A prosthetic thumb bends by sliding round this part. Datum: the knuckle centre; angles run from the base's axis toward the palm.

It sits on a dome of 12 mm radius, with M2 threads at −53° (5.4 mm apart) and +81° (4.4 mm apart). The thumb's hooks reach under it from both sides to 4.4 mm from the middle, with lips at radius 13.95. Their roof is at 15.25 and their side walls are 5.4 mm from the middle. They reach in to radius 11.9, and the back pair ends 31° behind the thumb's line. A groove along the middle of the roof, 4.5 mm wide, clears radius 16.1.

The thumb must lock against straightening at 6.5° and every 6.5° up to 71.5°. Its pawl has two noses, each 1.7 mm wide and 1.8 mm apart, 33° behind the thumb's line, reaching radius 14.1. Their loaded face leans 33° from the radius. Just past the last lock, push the pawl's release face: 18° behind that line, radius 15–16.4.

A 1.5 mm link turns on a 1.5 × 8 mm dowel at radius 13.1, +2.75°. Load: 11.3 N m from a weight hooked on the thumb. A 176 N pinch at 39° gives only 8 N m, but it also pulls the link with 380 N, 12.3 mm from the knuckle centre. That adds 4.7 N m, so the pawl must hold 12.7 N m. Wet, gritty; 300 a year.

At the teeth, 12.7 N m is 12,700 / 14.4 = 880 N, or 1,050 N square to the leaning flank. The two noses share 3.4 × 0.8 mm, so the flank bears about 385 MPa. That calls for hardened steel: 420 stainless, milled and taken to 50 HRC.

The body is 10.6 mm wide and reaches radius 15.2. Rebates below its edges leave a rail on each side, 1.2 mm thick and 1 mm proud, for the hooks to run on. The teeth lie sunk between these rails, with gaps from radius 14.8 down to 14.1. Eleven are locks, and two more lie behind the first. A bridge across each rebate stops the hooks 0.6° behind the first lock, as a guard.

A taller tooth, to radius 15.9, meets the release face 0.5° past the last lock. The front screws are sunk so that the thumb passes over them. A 1.7 mm slot takes the link.

The model, in CadQuery:

```python
"""Track."""

from math import cos, radians, sin, tan
import cadquery as cq

FLEXION = 39
DOME_R = 12
MOUNT_ROWS, MOUNT_X = (53, 67, 81), 2.7  # three mounting positions on each side of the dome
FRONT_X = 2.2  # the holes on the palm side lie closer together
TRACK_R, TRACK_HALF, TRACK_FROM, TRACK_TO, REBATE_R, REBATE_X, TRACK_SEAT = 15.2, 5.3, -63, 92, 14, 4.3, 14.3
TRACK_SOLE, FRONT_SEAT, FRONT_SEAT_D = 11.6, 14.55, 4  # the sole covers the dome's crown; the front screws lie sunk under the guide
LEDGE_X, LEDGE_ARC, REBATE_END = (2.7, 3.6), (-44, -31), -43  # beside the last teeth, at the back foot
STOP_ARC, STOP_BEHIND = 5, 0.6  # the pawl carries the straight thumb; a bridge across each rebate lies so many degrees further on, as a guard
TOOTH_TIP, TOOTH_ROOT, TOOTH_HALF, TOOTH_PITCH, THUMB_LOCKS, TOOTH_LEAN, NOSE_ANGLE = 14.8, 14.1, 3.4, 6.5, 11, 33, -33
TRIP_R = 15.9
TRIP_ANGLE = -18
TRIP_HALF = 2
STRAIGHT = FLEXION - 5 * TOOTH_PITCH  # the first lock, clear of the link's dead centre
BACK_STOP, FULL_FLEXION = STRAIGHT - STOP_BEHIND, STRAIGHT + TOOTH_PITCH * (THUMB_LOCKS - 1)
FOOT_ENDS = (-31, 28)
LINK_ROOT = (13.1, 2.75)
LINK_SLOT = 1.7
LEAD_IN, KNOCK_OUT = 0.3, 1.2  # a fit's chamfer, and the way for a punch behind a pin
LINK_PIN_D = 1.5
DOWEL_PLAY = 0.05
THUMB_PIN_L = 8


def polar(r, angle):
    return r * sin(radians(angle)), r * cos(radians(angle))


def step(point, length, angle):
    return point[0] + polar(length, angle)[0], point[1] + polar(length, angle)[1]


TRACK_ROOTS = [NOSE_ANGLE + STRAIGHT + k * TOOTH_PITCH for k in range(-2, THUMB_LOCKS)]  # two gaps lie behind the first lock
TRIP_FACE = FULL_FLEXION + TRIP_ANGLE + 0.5
TRACK_SCREWS = ((-MOUNT_ROWS[0], TRACK_SEAT, MOUNT_X), (MOUNT_ROWS[2], FRONT_SEAT, FRONT_X))  # angle, seat and x: the pre-flexed mounting
SCREWS = {2: (3.8, 0.3, 1.75), 2.5: (4.7, 0.4, 2.4), 3: (5.5, 0.4, 2.8)}  # ISO 14581: head, its rim above the cone, and six-lobe recess
DRILL_POINT = tan(radians(31))  # height of a 118 degree point, for each unit of radius


def side_view(x0):
    """The plane (y, z) at x0."""
    return cq.Workplane("YZ", origin=(x0, 0, 0))


def sector(inner, outer, start, end, x0, x1):
    """Part of a ring, between two angles from z toward y, extruded from x0 to x1."""
    middle = (start + end) / 2
    return (
        side_view(x0)
        .moveTo(*polar(inner, start))
        .threePointArc(polar(inner, middle), polar(inner, end))
        .lineTo(*polar(outer, end))
        .threePointArc(polar(outer, middle), polar(outer, start))
        .close()
        .extrude(x1 - x0)
    )


def across(points, x0, x1):
    """A polygon in side view (y, z), extruded from x0 to x1."""
    return side_view(x0).polyline(points).close().extrude(x1 - x0)


def block(x0, x1, y0, y1, z0, z1):
    return cq.Workplane("XY", origin=(x0, y0, z0)).box(x1 - x0, y1 - y0, z1 - z0, centered=False)


def turned(*profile):
    """A solid of revolution about z, from corners (r, z)."""
    return cq.Workplane("XZ").polyline(profile).close().revolve(360, (0, 0, 0), (0, 1, 0))


def pin_hole(d, face, length, out, lead=LEAD_IN):
    """The hole for a pin that lies about z = 0: a lead-in at the face, a shoulder to stop on, and a way for a punch that ends at -out."""
    r, small = d / 2, KNOCK_OUT / 2
    return turned((0, face + 0.01), (r + lead, face + 0.01), (r + lead, face), (r, face - lead), (r, -length / 2), (small, -length / 2 - (r - small) * DRILL_POINT), (small, -out), (0, -out))


def countersunk(size, depth, mouth=None):
    """The room for an ISO 14581 screw whose cone ends at z = 0; mouth is the diameter of a counterbore above it."""
    head, shank = SCREWS[size][0] / 2, size / 2 + 0.1
    wide = mouth / 2 if mouth else head
    return turned((0, 2), (wide, 2), (wide, wide - head), (shank, shank - head), (shank, -depth), (0, -depth))


def vee_corners(root_r, angle, lean, height):
    """A right-angled tooth gap; its flank toward smaller angles leans from the radius by lean."""
    root = polar(root_r, angle)
    return step(root, height / cos(radians(lean)), angle - lean), root, step(root, height / sin(radians(lean)), angle + 90 - lean)


TRACK_GAPS = [vee_corners(TOOTH_ROOT, angle, TOOTH_LEAN, TOOTH_TIP - TOOTH_ROOT + 0.03) for angle in TRACK_ROOTS]

trip, stop = TRIP_FACE, FOOT_ENDS[0] + BACK_STOP

track = sector(10, TRACK_R, TRACK_FROM, TRACK_TO, -TRACK_HALF, TRACK_HALF).cut(cq.Workplane("XY").sphere(DOME_R))

for x0, x1 in ((REBATE_X, 9), (-9, -REBATE_X)):
    relief = side_view(x0).moveTo(*step(polar(REBATE_R - 0.25, stop), 0.75, stop + 90)).circle(0.78).extrude(x1 - x0)
    # it goes on behind the stop
    rebate = sector(TRACK_SOLE, REBATE_R, REBATE_END, stop - STOP_ARC, x0, x1).edges("|X").fillet(0.8)
    track = track.cut(sector(TRACK_SOLE, REBATE_R, stop, TRACK_TO + 5, x0, x1)).cut(relief).cut(rebate)

track = track.cut(sector(TOOTH_TIP, 17, -50, trip, -TOOTH_HALF, TOOTH_HALF))
for gap in TRACK_GAPS:
    track = track.cut(across(gap, -TOOTH_HALF, TOOTH_HALF))

trip_corners = [polar(TOOTH_TIP, trip), polar(TRIP_R, trip), polar(TRIP_R, trip + 3), polar(TOOTH_TIP, trip + 10)]
track = track.union(across(trip_corners, -TRIP_HALF, TRIP_HALF))

track = track.cut(sector(9, 17, LINK_ROOT[1] - 11.5, trip + 13, -LINK_SLOT / 2, LINK_SLOT / 2))
track = track.cut(
    pin_hole(LINK_PIN_D + DOWEL_PLAY, 9, THUMB_PIN_L, 9)
    .rotate((0, 0, 0), (0, 1, 0), 90)
    .translate((0, *polar(*LINK_ROOT)))
)

seat_room = block(-9, 9, -9, 9, TRACK_SEAT, 18)
foot = block(-TRACK_HALF, TRACK_HALF, -2.4, 9, 8, 18).edges("|Z").fillet(1.6)
foot_room = block(-9, 9, -9, 0, 8, 18).cut(foot)
for room in (seat_room, foot_room):
    track = track.cut(room.rotate((0, 0, 0), (1, 0, 0), MOUNT_ROWS[0]))

for side in (1, -1):
    track = track.union(sector(TOOTH_ROOT - 0.1, TRACK_R, *LEDGE_ARC, *sorted(side * x for x in LEDGE_X)))

for (angle, seat, x), mouth in zip(TRACK_SCREWS, (None, FRONT_SEAT_D)):
    for side in (1, -1):
        screw = countersunk(2, 5, mouth).translate((side * x, 0, seat))
        track = track.cut(screw.rotate((0, 0, 0), (1, 0, 0), -angle))

result = track
```
